Job: the fixed plate from which a drone's camera gimbal hangs on four rubber balls.

Take the middle of the ball pattern as datum, with y toward the tail. The balls sit at x = ±22, y = ±24. Each has an 8 mm neck that is pulled through a hole and grips a 2 mm plate between a 12 mm lip and the ball. Four M3 bolts from the aircraft's nose come down at x = ±14.5, y = -14 and 16, into 5.5 mm hexagon spacers above the plate, whose M3 studs pass through it to lock nuts below.

The gimbal weighs 0.2 kg and pulls with 6 N at 3 g, centred at about (-6, -10). A circuit board with plugs lies 11 mm below and should stay visible. The rubber must not be cut in fitting or in use. Mass counts. Quantity: 120 a year.

The balls' grooves ask for a 2 mm plate, and everything else is outline, so this is a flat laser-cut part. Aluminium 6061-T6 keeps it light, and no tool has to be paid for.

Four round ears of 13 mm surround the 8 mm holes, which leaves a 2.5 mm rim and backs the whole 12 mm lip. The ear nearest the load carries 6 x 34 / 48 x 28 / 44 = 2.7 N.

Between the ears the plate narrows to a 26 mm waist with 8 mm radii. The bolt holes are 3.4 mm and keep nearly 3 mm of metal to the slanting edge. A 12 mm round window and two of 16 x 12 mm save mass and show the board.

After cutting, the plate is tumbled, so that no sharp edge nicks the rubber necks, and then anodised black.

The part in build123d (millimetres):

```python
"""Upper plate."""

from build123d import *

CUT = Mode.SUBTRACT
M3_CLEAR = 3.4
NOSE_SCREWS = [(x, y) for y in (-105, -75) for x in (-14.5, 14.5)]
UPPER_PLATE_T = 2
DAMPER_Y, DAMPER_PITCH = -91, (44, 48)
DAMPER_NECK = 8
DAMPER_EAR = 13
PLATE_W, PLATE_L, PLATE_WAIST = 40, 58, 26
DAMPERS = [(x * DAMPER_PITCH[0] / 2, y * DAMPER_PITCH[1] / 2) for x in (-1, 1) for y in (-1, 1)]


def upper_plate_sketch():
    with BuildSketch() as plate:
        x, y = PLATE_W / 2, PLATE_L / 2 - 1
        knee = DAMPER_PITCH[1] / 2 - 3
        Polygon((-x, -y), (x, -y), (x + 5, -knee), (PLATE_WAIST / 2, -4), (PLATE_WAIST / 2, 4), (x + 5, knee),
                (x, y), (-x, y), (-x - 5, knee), (-PLATE_WAIST / 2, 4), (-PLATE_WAIST / 2, -4), (-x - 5, -knee), align=None)
        fillet(plate.vertices().filter_by(lambda v: abs(v.Y) < 5), 8)
        with Locations(*DAMPERS):
            Circle(DAMPER_EAR / 2)
            Circle(DAMPER_NECK / 2, mode=CUT)
        with Locations(*[(x, y - DAMPER_Y) for x, y in NOSE_SCREWS]):
            Circle(M3_CLEAR / 2, mode=CUT)
        Circle(6, mode=CUT)  # windows over the board
        with GridLocations(0, 32, 1, 2):
            RectangleRounded(16, 12, 3, mode=CUT)
    return plate.sketch


outline = upper_plate_sketch()
with BuildPart() as plate:
    extrude(outline, UPPER_PLATE_T)

result = plate.part
```
